Pulleys, bevel gears and a pinion in a robot's forearm drives are each held on a shaft by one M6 screw in the shaft's end. This piece passes the screw's pull to the hub.

- Hub bore: 22 mm, with a keyway 2.8 mm deep.
- The shaft ends 0.5 mm inside the hub and must not be touched.
- Screw: M6, head 10 mm across and 6 high, tightened to 7 kN.
- Tightest place: a recess 29 mm across and 10.5 deep, out of which the head must not stand.
- The hubs start, stop and reverse all day, so the clamp must not relax.
- 2,100 a year, seven to an arm.

A common washer would drop into the 22 mm bore, so this one spans it: 28 mm across, bearing on a ring 3 mm wide, and still free in the 29 mm recess. The hole is 6.6 mm.

Thickness is capped at 10.5 - 6 = 4.5 mm; I take 4. The washer then bends like a small bridge. Half the pull, 3500 N, acts on a lever of about 5.3 mm, and the section through the hole has 57 mm³, which makes 3500 × 5.3 / 57 = 325 MPa. Mild steel of 235 MPa would dish and let the screw go slack.

Wear plate of 450 HB is bought hard and bears it with room to spare. It can be laser-cut as it comes, so there is no heat treatment, and tumbling takes off the burr.

The part in CadQuery (millimetres):

```python
"""Small end washer."""

import cadquery as cq

CLEARANCE = {3: 3.4, 4: 4.5, 5: 5.5, 6: 6.6, 8: 9, 10: 11, 12: 13.5, 16: 17.5, 20: 22}

screw = 6  # thread in the shaft's end
washer = (28, 4)  # diameter and thickness of the washer there

diameter, thickness = washer

result = (
    cq.Workplane("XY")
    .circle(diameter / 2)
    .circle(CLEARANCE[screw] / 2)
    .extrude(thickness)
)
```
